Both flanks of a model rescue vehicle need a white cross that guests can read from a few metres and that does not rub off when vehicles bump in the snow. It goes on a flat panel 31 mm long whose front and rear edges lean forward 21.4° from upright; the panel is 3 mm thick, and up to 1.6 mm of that may be cut away to the sign's own outline, with 0.1 mm of room all round for glue. Twenty are needed a year.

Paint or a sticker on the surface would take every knock, so the sign is a separate piece sunk into the panel. At 1.2 mm thick in a 1.6 mm recess, its face lies 0.4 mm below the surface.

It is printed flat and solid in white PETG, so the colour goes right through. The arms span 17 mm, which leaves about 7 mm of panel in front and behind, and the bars are 5 mm wide. The upright is sheared to the panel's 21.4° while the crossbar stays level, so the cross looks square to its surroundings. That also means the piece fits only with its lean the right way round.

The part in build123d (millimetres):

```python
"""Cross."""

import math
from build123d import *

SLANT = 21.4
CROSS_SPAN = 17
CROSS_BAR = 5
CROSS_T = 1.2


def cross_outline(grown=0):
    """A cross about the origin, whose upright leans with the panel's front and rear edges."""
    a, b, lean = CROSS_BAR / 2 + grown, CROSS_SPAN / 2 + grown, math.tan(math.radians(SLANT))
    corners = [(b, -a), (b, a), (a, a), (a, b), (-a, b), (-a, a)]
    with BuildSketch() as sketch:
        Polygon(*[(way * (x - z * lean), way * z) for way in (1, -1) for x, z in corners], align=None)
    return sketch.sketch


with BuildPart() as cross:
    extrude(cross_outline(), CROSS_T / 2, both=True)

result = cross.part
```
